Background: the pedestal under a palletizing robot has two cross beams whose open ends face outward, in a bottling hall that is wiped down every day. Each end has to be closed for good.

Requirements:
- The beam is 304 square tube, 80 by 80 mm with a 4 mm wall. Its corners are rounded to 8 mm outside and 4 mm inside.
- The end is sawn square.
- No water may get in, and no ledge may collect dirt.
- No more than 3 mm may be added to the beam's length.
- People brush past, so no sharp corners.
- It carries no load from the robot.
- Four in each pedestal, 400 a year.

A push-in plastic plug would leave a seam that holds water, so I weld on a flat plate of the same 304. It carries nothing, and 1.9 mm sheet is thick enough to weld to a 4 mm wall and stays within the 3 mm allowed.

The plate is 78 by 78 mm, 1 mm inside the tube on every side. That step gives the bead a place to lie, so it can be brushed flush instead of standing out past the tube. The corners are 7 mm, which keeps the same 1 mm step round the tube's 8 mm corners. The plate still covers 3 mm of the 4 mm wall all round.

It is laser-cut and then tumbled, which takes off the sharp edge before anyone handles it.

The model, in CadQuery:

```python
"""Beam cap."""

import cadquery as cq

GA14 = 1.9

LEG = 80


def plain_plate(long, wide, thickness, corner=5):
    return (
        cq.Workplane("XY")
        .rect(long, wide)
        .extrude(thickness)
        .edges("|Z")
        .fillet(corner)
    )


def make_beam_cap():
    return plain_plate(LEG - 2, LEG - 2, GA14, 7)


result = make_beam_cap()
```
